The idler wheel of a rubber track turns on a fixed axle that slides along slots in two plates to tension the belt. Something must stop each wheel bearing from creeping outwards when the robot turns on the spot.

- Axle journal: 12 mm.
- Bearing 6801: its inner ring is 14.9 mm across at the face, and the outer ring, which turns, starts at 15 mm.
- From that face to the plate: 10 mm. The piece slides along the plate with the axle and must not jam.
- An M5 tensioning screw crosses the axle at right angles, 5 mm from the bearing's face, and is threaded into it.
- Side load: up to 160 N along the axle.
- Water and grit. Four to a machine, 160 a year.

A plain sleeve does it: turned from 6061-T6, 15 mm outside, 12.2 mm bore, 9.8 mm long. The 0.2 mm left over lets it slide along the plate when the belt is tensioned.

It may touch only the bearing's inner ring. Chamfers of 0.3 mm bring the end face down to 14.4 mm, inside the ring's 14.9.

The tensioning screw has to pass, so a 5.5 mm hole goes through both walls, 5 mm from the bearing end. About 2 mm of metal stays on each side of it. At that section 44 mm² carry the 160 N, which is 3.6 MPa. Drilling across is one jig operation after parting off; tumbling takes away the burrs that would otherwise scratch the journal.

The part in FreeCAD (millimetres):

```python
"""Idler spacer. Its plate end is at z = 0, its bearing end at z = -9.8."""

import FreeCAD as App
import Part
from FreeCAD import Vector

UP = Vector(0, 0, 1)
RIGHT = Vector(1, 0, 0)
LEAD = 0.3
CLEAR = {3: 3.4, 4: 4.5, 5: 5.5, 6: 6.6, 8: 9}
SMALL_BORE = 12
TRACK_W = 100
SPAN = 120
AXLE_SPACER = (15, SMALL_BORE + 0.2, (SPAN - TRACK_W) / 2 - 0.2)  # shuts the bearings in against side loads
JACK_X = 55

SPACER_END = TRACK_W / 2 + AXLE_SPACER[2]
SPACER_HOLE = Vector(AXLE_SPACER[0] / 2, 0, JACK_X - SPACER_END)


def make_idler_spacer():
    across = AXLE_SPACER[0]
    # Through both walls, with 1 mm to spare at each end
    start = SPACER_HOLE - RIGHT * (across + 1)
    hole = Part.makeCylinder(CLEAR[5] / 2, across + 2, start, RIGHT)
    return make_sleeve(*AXLE_SPACER).cut(hole)


def make_sleeve(across, bore, length):
    points = [
        Vector(bore / 2, 0, -length),
        Vector(across / 2 - LEAD, 0, -length),
        Vector(across / 2, 0, -length + LEAD),
        Vector(across / 2, 0, -LEAD),
        Vector(across / 2 - LEAD, 0, 0),
        Vector(bore / 2, 0, 0),
    ]
    half_section = Part.Face(Part.makePolygon(points + points[:1]))
    return half_section.revolve(Vector(0, 0, 0), UP, 360)


result = make_idler_spacer()
Part.show(result)
```
